A thruster driven from its rim needs a bladed insert that a customer can change. Datum: duct axis, z from the insert's mid-length.
- It slides into an aluminium tube of 78.6 mm bore (before anodising, which both parts get), down to a shoulder at z −9 whose opening is 76 mm.
- The shoulder has five round notches right through it, 6 mm across, centred on a 72.5 mm circle, the first at +x.
- A clamping ring, 78.4 by 76 mm, presses on it at z +9.
- Thrust: 69 N, equal both ways, at about 3,000 rpm, from a motor rated 1.5 N m, 2 N m at peak.
- Snags: 350 N along the axis.
- The middle stays open, at least 14 mm across.
- Seawater with sand; 300 a year.

With no hub allowed, the blades grow inward from a rim, 78.54 by 76 mm, and stop at radius 8, so 16 mm stays open. They are thickest at the rim, about 4.5 mm, where they are held. If one blade takes all 350 N, about 12 mm from the rim, a section modulus near 55 mm³ gives 76 MPa; its thin tip may bend. The rim behind it is only 1.27 mm thick, and weaker: with half the moment on each side of the root, along 37 mm, it sees about 210 MPa, and 6061-T6 may yield at 240 MPa. A snag more than about 14 mm from the rim, on the inner half of a blade, can bend the rim too, so the part as drawn misses this need. The rim must become 1.8 mm thick, by growing 0.53 mm inward: 350 N at 25 mm, where the thin tip begins, then gives 350 × 25 / 2 over 37 × 1.8² / 6, about 220 MPa. That is close to yield, so a blade must be pulled there with 350 N, in its tube, before a batch is made.

Equal thrust both ways calls for lens sections with both edges alike. The pitch is 125 mm: at 3,000 rpm the blades advance 6.3 m/s, against the 3.9 m/s that the jet needs. The thrust must be proved in a tank.

Seen along the axis the blades don't overlap, so a cutter reaches each face from its own side. The blank is turned from 6061-T6 bar, milled from both faces and anodised.

Five dogs, 1.5 mm high, enter the notches with 0.2 mm of play and carry the torque, about 10 N each at peak.

The part in build123d (millimetres):

```python
"""Impeller."""

import functools
from math import atan, degrees, pi
from build123d import *

THROAT_D = 76
IMPELLER_SEAT_D, IMPELLER_PLAY, IMPELLER_L = 78.6, 0.06, 18  # 0.03 of play once anodised
IMPELLER_D, IMPELLER_BREAK = IMPELLER_SEAT_D - IMPELLER_PLAY, 0.3
NOTCH_D, NOTCH_PCD, DOG_PLAY, DOG_H = 6, 72.5, 0.2, 1.5
BLADES = 5
BLADE_PITCH = 125
BLADE_EDGE_R = 0.25
BLADE_ROWS = [(8, 5, 1.0), (10, 9, 1.5), (13, 13, 1.9), (17, 17.5, 2.3), (22, 23, 2.8), (28, 29, 3.4), (34, 34, 4.1), (39, 37, 4.6)]  # radius, chord, thickness


def section(points):
    """A closed (radius, z) outline to revolve."""
    with BuildSketch(Plane.XZ) as outline:
        Polygon(*points, align=None)
    return outline.sketch


def annulus(outside, inside, z=0):
    with BuildSketch(Plane.XY.offset(z)) as ring:
        Circle(outside / 2)
        Circle(inside / 2, mode=Mode.SUBTRACT)
    return ring.sketch


@functools.cache
def blade():
    """One blade along +x, right-handed, of even pitch."""
    with BuildPart(mode=Mode.PRIVATE) as vane:
        for radius, chord, thickness in BLADE_ROWS:
            x, e = chord / 2 - BLADE_EDGE_R, BLADE_EDGE_R
            with BuildSketch(Plane.YZ.offset(radius).rotated((degrees(atan(BLADE_PITCH / (2 * pi * radius))), 0, 0))):
                with BuildLine():
                    for s in (1, -1):
                        ThreePointArc((s * x, s * e), (0, s * thickness / 2), (-s * x, s * e))
                        ThreePointArc((-s * x, s * e), (-s * chord / 2, 0), (-s * x, -s * e))
                make_face()
        loft()
    return vane.part


r, throat, end, edge = IMPELLER_D / 2, THROAT_D / 2, IMPELLER_L / 2, IMPELLER_BREAK
with BuildPart() as impeller:
    with PolarLocations(0, BLADES):
        add(blade())
    Cylinder((r + throat) / 2, IMPELLER_L, mode=Mode.INTERSECT)
    revolve(section([(throat, -end), (r - edge, -end), (r, 2 * edge - end), (r, end - 2 * edge), (r - edge, end), (throat, end)]), Axis.Z)
    with BuildSketch(Plane.XY.offset(-end)):
        with PolarLocations(NOTCH_PCD / 2, BLADES):
            Circle((NOTCH_D - DOG_PLAY) / 2)
        add(annulus(IMPELLER_D - 2 * edge, THROAT_D), mode=Mode.INTERSECT)
    extrude(amount=-DOG_H)

result = impeller.part
```
